- Tread of a driven wheel on an indoor robot that turns on the spot many times an hour.
- The axle runs 62.5 mm above a resin-coated floor.
- The hub is finished first: 35 mm wide, rim 111 mm across over the middle 27 mm, both its edges bevelled 1 mm, stepping down to 98 mm for the last 4 mm at each face. Twelve 3.5 mm holes run through the rim, parallel to the axle, on a 104 mm circle.
- The tyre may not stand out past the hub's faces.
- Load 250 N, about 320 N with the suspension fully compressed; speed 2.5 m/s; torque 28 N m at peak, both ways. It must not creep round the hub.
- 3,000 a year.

A pressed-on band could creep under reversing torque, so I mould the tyre straight over the hub. TPU suits a hard-worn tread and flows through the rim's twelve holes, where it forms pins that join both sidewalls.

Those pins can carry the torque without any bond: 28 N m at 52 mm radius is 540 N, shared by 12 pins of 9.6 mm², each sheared at both ends, so 2.3 MPa.

The tread is 7 mm thick, and 4 mm sidewalls wrap the rim so that the tyre can't walk off sideways. It measures 125 mm over a 6 mm band in the middle and falls 0.4 mm in radius toward each side. This crown keeps the contact near the middle, which eases scrubbing in a turn. The mould parts at the crown, and the edges are rounded 3 mm.

CAD program (build123d, mm):

```python
"""Tyre. Polyurethane, moulded round the hub's rim and through its holes, which carry the torque; the tread is crowned."""

from math import cos, radians, sin, sqrt
from build123d import *

TYRE_D = 125
TYRE_W = 35
HUB_D = 98
TREAD_T = 7
SIDEWALL = 4
KEY_PCD, KEY_D, KEY_COUNT = 104, 3.5, 12  # the tyre is moulded through these holes of the rim
UP = (Align.CENTER, Align.CENTER, Align.MIN)


def blended(points, blends):
    """The lines round a polygon; blends are (index of a square corner, how far a smooth blend reaches along each side)."""
    reach, ps = dict(blends), [Vector(*p) for p in points]
    ends = [[p + (q - p).normalized() * reach.get(k, 0) for q in (ps[k - 1], ps[(k + 1) % len(ps)])] for k, p in enumerate(ps)]
    with BuildLine() as line:
        for k, p in enumerate(ps):
            Line(ends[k - 1][1], ends[k][0])
            if k in reach:
                Bezier(ends[k][0], p, ends[k][1], weights=[1, sqrt(0.5), 1])
    return line.edges()


def outline(points, plane=Plane.XY, rounds=(), blends=()):
    """A closed sketch through points; rounds are (index of a corner, radius)."""
    with BuildSketch() as sketch:
        with BuildLine():
            add(blended(points, blends)) if blends else Polyline(*points, close=True)
        make_face()
        for k, r in rounds:
            fillet(sketch.vertices().sort_by_distance((*points[k], 0))[0], r)
    face = sketch.face()
    return plane * (face if face.normal_at().Z > 0 else -face)


def turned(points, rounds=(), blends=()):
    """A solid of revolution about Z from (radius, z) points."""
    with BuildPart() as part:
        revolve(outline(points, Plane.XZ, rounds, blends), Axis.Z)
    return part.part


def on_circle(d, count, start=0):
    return [(d / 2 * cos(radians(start + 360 * k / count)), d / 2 * sin(radians(start + 360 * k / count))) for k in range(count)]


TYRE_KEYS = on_circle(KEY_PCD, KEY_COUNT)
HUB_RIM = TYRE_D / 2 - TREAD_T
HUB_OUTSIDE = [(HUB_D / 2, 0), (HUB_D / 2, SIDEWALL), (HUB_RIM - 1, SIDEWALL), (HUB_RIM, SIDEWALL + 1), (HUB_RIM, TYRE_W - SIDEWALL - 1), (HUB_RIM - 1, TYRE_W - SIDEWALL), (HUB_D / 2, TYRE_W - SIDEWALL), (HUB_D / 2, TYRE_W)]


def tyre_outside():
    r = TYRE_D / 2
    return turned([(0, 0), (r - 0.4, 0), (r, TYRE_W / 2 - 3), (r, TYRE_W / 2 + 3), (r - 0.4, TYRE_W), (0, TYRE_W)], [(1, 3), (4, 3)])


with BuildPart() as part:
    add(tyre_outside())
    add(turned([(0, 0), *HUB_OUTSIDE, (0, TYRE_W)]), mode=Mode.SUBTRACT)
    with Locations(*[(x, y, SIDEWALL) for x, y in TYRE_KEYS]):
        Cylinder(KEY_D / 2, TYRE_W - 2 * SIDEWALL, align=UP)

result = part.part
```
